- Closes a vehicle's electronics box against dust and splash. Datum: centre of the box's rim, top face.
- The box is 440 × 310 mm outside, with a flat flange 22 mm wide or more on all sides.
- Fourteen M4 threaded stops, 2 mm above the rim: x ±234 at y 0 and ±100; y ±169 at x ±50 and ±150.
- A foam gasket about 24 mm wide goes between, 3 mm free and 2 squeezed, pushing back with an estimated 0.05 N/mm².
- The box hangs on studs at x ±242, y ±166. Their 14.2 mm flange nuts must be reachable with the lid on.
- A hatch lies 10 mm above the rim.
- 120 a year.

The lid's real task is to press the gasket evenly between screws. The foam pushes with about 1.2 N per millimetre of edge. Taken as a simple beam over the 100 mm between screws, a 3 mm steel edge bows by 0.14 mm, which is small against 1 mm of squeeze. At 1.5 mm it would bow eight times as far and lose the seal.

A flat plate is enough, so I laser-cut it from DC01 sheet and powder coat it. It measures 484 × 354 mm and covers the flange's working width. The corners are cut off by 24 mm, which leaves 2 mm between lid and stud nuts, so the closed box can be fitted and removed.

The holes are 4.5 mm for M4. With the gasket squeezed, the lid's top lies 5 mm above the rim, and button heads of 2.2 mm stay under the hatch.

CAD program (CadQuery, mm):

```python
"""Box lid. The origin is the centre of its underside, 2 mm above the brief's datum; z points up."""

import cadquery as cq

BOX_X = (130, 570)
BOX_W = 310
BOX_FLANGE = 22
BOX_L = BOX_X[1] - BOX_X[0]
LID_T = 3
LID_SCREW_X = (-150, -50, 50, 150)
LID_SCREW_Y = (-100, 0, 100)
LID_SCREW_OUT = 14
LID_CORNER = 24
CLEAR = {3: 3.4, 4: 4.5, 5: 5.5, 6: 6.6, 8: 9, 10: 11, 12: 13}
SIDES = (-1, 1)
LID_SCREWS = [*[(s * (BOX_L / 2 + LID_SCREW_OUT), y) for s in SIDES for y in LID_SCREW_Y], *[(x, s * (BOX_W / 2 + LID_SCREW_OUT)) for s in SIDES for x in LID_SCREW_X]]

lid = (
    cq.Workplane("XY")
    .rect(BOX_L + 2 * BOX_FLANGE, BOX_W + 2 * BOX_FLANGE)
    .extrude(LID_T)
    .edges("|Z")
    .chamfer(LID_CORNER)
    .faces(">Z")
    .workplane(origin=(0, 0, LID_T))
    .pushPoints(LID_SCREWS)
    .hole(CLEAR[4])
)

result = lid
```
